Terminal for one end of a resin-cast high-voltage winding. Heights are taken outward from the winding's outermost turn.

- At height 0 the wire, 0.5 mm enamelled copper, is soldered on; it carries 0.45 A.
- Resin surrounds the part up to height 22.5 mm, as a turret 19.2 mm across at its root and 18 mm at its top.
- Above the resin come an M5 nut (4.7 mm), one or two ring lugs of 0.8 mm, a 0.5 mm spring washer and a second M5 nut.
- On the live terminal an insulating cap grips the free end, in a socket that runs from 12 to 20 mm above the resin.
- Tightening the nuts with a hand spanner must not turn the part in the resin.
- Inside a cabinet, in rooms of -10 to 50 °C.
- Two per transformer, 1,000 a year.

A round stud could turn in the resin when its nuts are tightened. This post is made from 8 mm hexagon bar, and 7 mm of the hexagon is left as a collar. It lies 9 to 16 mm above the winding, with 6.5 mm of resin over it, so it resists both turning and pulling out. At its corners at least 4.5 mm of turret wall remains.

Brass conducts, turns quickly and solders well once tinned. The 2.5 mm tail has 4.9 mm², so 0.45 A is only 0.09 A/mm².

The stud is 5 mm across and stands 19.5 mm out of the resin. Nuts, two lugs and washer take 4.7 + 1.6 + 0.5 + 4.7 = 11.5 mm. The rest reaches 7.5 mm into the cap's socket and stops 0.5 mm short of its end. A 0.5 mm chamfer starts the nuts and the cap.

The model, in OpenSCAD:

```openscad
// Coil post. Turned from hexagon bar: the collar that is left of it anchors the post in the resin.

$fn = 96;

POST_L = 42;
POST_TAIL_D = 2.5;
POST_TAIL_L = 9;
POST_FLATS = 8;
POST_COLLAR_L = 7;
POST_D = 5;
POST_CHAMFER = 0.5;

eps = 0.01;

// A round boss along z, with an optional chamfer at its top.
module rod(d, z0, z1, chamfer = 0) {
    rotate_extrude()
        polygon([
            [0, z0],
            [d / 2, z0],
            [d / 2, z1 - chamfer],
            if (chamfer > 0) [d / 2 - chamfer, z1],
            [0, z1]
        ]);
}

module hexagon(across) {
    circle(d = across / cos(30), $fn = 6);
}

union() {
    rod(POST_TAIL_D, 0, POST_TAIL_L + eps);
    translate([0, 0, POST_TAIL_L])
        linear_extrude(POST_COLLAR_L)
            hexagon(POST_FLATS);
    rod(POST_D, POST_TAIL_L + eps, POST_L, POST_CHAMFER);
}
```
